Guide for a mower's cutter motor, which slides 35 mm up and down in a plastic cup. 20,000 a year; damp below, dry above.

Datum: cutter axis, z from the ground under the charging station, on whose 11 mm high plate the mower stands, +y rearward, mm.

- Cup: 89 long, radius 34 at its top, 33.2 at its foot. Its top moves between z 147 and 182. Three round ribs, diameter 7.3, stand on its upper 20 at radius 37, at 30, 150 and 270 degrees. They must take the motor's 0.4 Nm.
- Chassis: a tube of outer radius 54, top face z 123.5, and four 3.9 screws at radius 62 on the diagonals.
- Rubber bellows: its 1 mm flange lies on that face and ends in a bead at radius 52, 2.4 wide and high, to be clamped tight. Below, it leaves radius 38 free.
- Motor leads leave the cup's top toward +y and travel with it.
- Above z 160 there is room to radius 46, up to z 197.

The piece is a long sleeve with a flange, injection moulded in PP-GF30, which is stiff and hardly swells in damp.

The sleeve runs from z 116 to 190. Its bore has a radius of 34.2 at the foot and widens by 0.7 toward the top, so the core draws out. The cup tapers the same way and keeps 0.5 to 0.8 mm of play. Three grooves take its ribs from z 126 upward. With the cup at its lowest the ribs end at 147 - 20 = 127. Grooves that start there too would touch them, and any tolerance could stop the cup short, so the floors lie 1 mm lower. That still leaves 1.4 mm of floor over the recess for the bellows. The 0.4 Nm puts only 0.4 / 0.037 / 3 = 3.6 N on each.

Under the flange a lip of 54.2 mm radius centres the drum on the chassis tube. A groove 1.8 mm deep squeezes the 2.4 mm bead by a quarter, and a recess of 1.1 mm leaves the flange of the bellows unpinched. Four ears take the screws, with a gusset from each to the sleeve.

A slot 10 mm wide at the foot, open at the top from z 133, lets the leads move with the cup.

The model, in build123d:

```python
"""Drum. Guides the cup. Its flange has a lip that centres it on the chassis tube, and a groove that clamps the bellows' bead there."""

import math
from build123d import *

CUT = Mode.SUBTRACT
DRAFT = 1.0
CLEAR = 4.4


def tan(degrees):
    return math.tan(math.radians(degrees))


def polar(radius, degrees, x=0.0, y=0.0):
    return x + radius * math.cos(math.radians(degrees)), y + radius * math.sin(math.radians(degrees))


def thirds(radius, start=0):
    return [polar(radius, start + 120 * k) for k in range(3)]


def oblong(width, length, radius=0.0, x=0.0, y=0.0):
    return [(x + i * width / 2, y + j * length / 2, radius) for i, j in ((1, -1), (1, 1), (-1, 1), (-1, -1))]


def outline(corners, grow=0.0, z=0.0):
    """A closed wire through corners (x, y, radius), grown outward."""
    spots = [Vector(c[0], c[1], z) for c in corners]
    turn = math.copysign(1, sum(a.cross(b).Z for a, b in zip(spots, spots[1:] + spots[:1])))
    runs = []
    for k, corner in enumerate(corners):
        a, b = (spots[k] - spots[k - 1]).normalized(), (spots[(k + 1) % len(spots)] - spots[k]).normalized()
        bend = math.atan2(a.cross(b).Z, a.dot(b))
        spot = spots[k] + Vector(a.Y + b.Y, -a.X - b.X) * (turn * grow / (1 + a.dot(b)))
        if len(corner) > 2 and corner[2]:
            radius = max(corner[2] + grow * math.copysign(1, bend * turn), 0.4)
            leg = radius * math.tan(abs(bend) / 2)
            runs.append((spot - a * leg, spot + (b - a).normalized() * radius * (1 / math.cos(bend / 2) - 1), spot + b * leg))
        else:
            runs.append((spot,))
    edges = []
    for run, following in zip(runs, runs[1:] + runs[:1]):
        if len(run) == 3:
            edges.append(Edge.make_three_point_arc(*run))
        if (following[0] - run[-1]).length > 1e-6:
            edges.append(Edge.make_line(run[-1], following[0]))
    return Wire(edges)


def prism(corners, z0, z1, draft=0.0, grow=0.0):
    """The outline at z0, drawn to z1. It narrows on the way by the draft, or widens if that is negative."""
    if not draft:
        return Solid.extrude(Face(outline(corners, grow, z0)), (0, 0, z1 - z0))
    return Solid.make_loft([outline(corners, grow, z0), outline(corners, grow - abs(z1 - z0) * tan(draft), z1)], ruled=True)


def along(corners, y0, y1, draft=0.0, grow=0.0):
    """A front view (x, z, radius) drawn along y."""
    return Plane.XZ * prism(corners, -y0, -y1, draft, grow)


def turned(*corners):
    """A section (radius, z, corner radius) revolved about z."""
    return Solid.revolve(Plane.XZ * Face(outline(corners)), 360, Axis.Z)


def peg(diameter, z0, z1, draft=0.0):
    """A round boss or hole of that diameter at z0, narrowing toward z1."""
    return turned((0, z0), (diameter / 2, z0), (diameter / 2 - abs(z1 - z0) * tan(draft), z1), (0, z1))


GROUND = 11  # the station's plate, on which the mower stands
WELL_R = 50
WELL_Z = 123.5
DRUM_SCREWS = [polar(62, 45 + 90 * k) for k in range(4)]
CUT_HEIGHT = 42.5
CUT_TRAVEL = 35
BLADE_Z = GROUND + CUT_HEIGHT
CUP_Z = BLADE_Z + 22
CUP_H = 89
CUP_R = 34
CUP_TOP = CUP_Z + CUP_H
GUIDES, GUIDE_D, GUIDE_L = thirds(37, 30), 7, 20
DRUM_FOOT, DRUM_TOP, DRUM_FLANGE = 116, 190, 4
BEAD_R = 52
BEAD_GROOVE = (3.6, 1.8)
BELLOWS_T = 1.0

flange, bore, web, (groove, deep), lip = WELL_Z + DRUM_FLANGE, CUP_R + 0.2, WELL_Z + BELLOWS_T + 0.1, BEAD_GROOVE, WELL_R + 4.2
with BuildPart() as drum:
    add(turned((0, DRUM_FOOT), (37, DRUM_FOOT), (37.15, web), (BEAD_R - groove / 2, web), (BEAD_R - groove / 2, WELL_Z + deep), (BEAD_R + groove / 2, WELL_Z + deep), (BEAD_R + groove / 2, WELL_Z), (lip, WELL_Z),
               (lip + 0.05, WELL_Z - 2), (lip + 0.55, WELL_Z - 2.5), (56.9, WELL_Z - 2.5), (57, WELL_Z), (56.9, flange), (38, flange), (37.2, DRUM_TOP), (0, DRUM_TOP)))
    add([Rot(0, 0, 45 + 90 * k) * prism(oblong(13, 12, 0, 61.5, 0)[2:] + [(68, -6, 5.9), (68, 6, 5.9)], WELL_Z, flange, 2) for k in range(4)])
    add([Pos(x, y) * peg(GUIDE_D + 6.2, DRUM_TOP, flange - 1, -0.6) for x, y in GUIDES])
    add([Rot(0, 0, 45 + 90 * k) * (along([(36, flange - 1), (56, flange - 1), (56, flange + 1), (36, flange + 16)], -2, 2) & prism(oblong(120, 2.4), flange - 1, flange + 17, DRAFT)) for k in range(4)])
    holes = [turned((0, DRUM_FOOT), (bore, DRUM_FOOT), (bore + 0.68, DRUM_TOP - 0.6), (bore + 1.2, DRUM_TOP), (0, DRUM_TOP))] + [Pos(x, y) * peg(CLEAR, WELL_Z, flange) for x, y in DRUM_SCREWS]
    holes += [Pos(x, y) * peg(GUIDE_D + 0.4, CUP_TOP - GUIDE_L - CUT_TRAVEL / 2 - 1, DRUM_TOP, -0.5) for x, y in GUIDES]  # from 1 under the ribs of the lowered cup
    add(holes + [along([(-5, 133, 4), (5, 133, 4), (6, DRUM_TOP + 1), (-6, DRUM_TOP + 1)], 25, 45)], mode=CUT)

result = drum.part
```
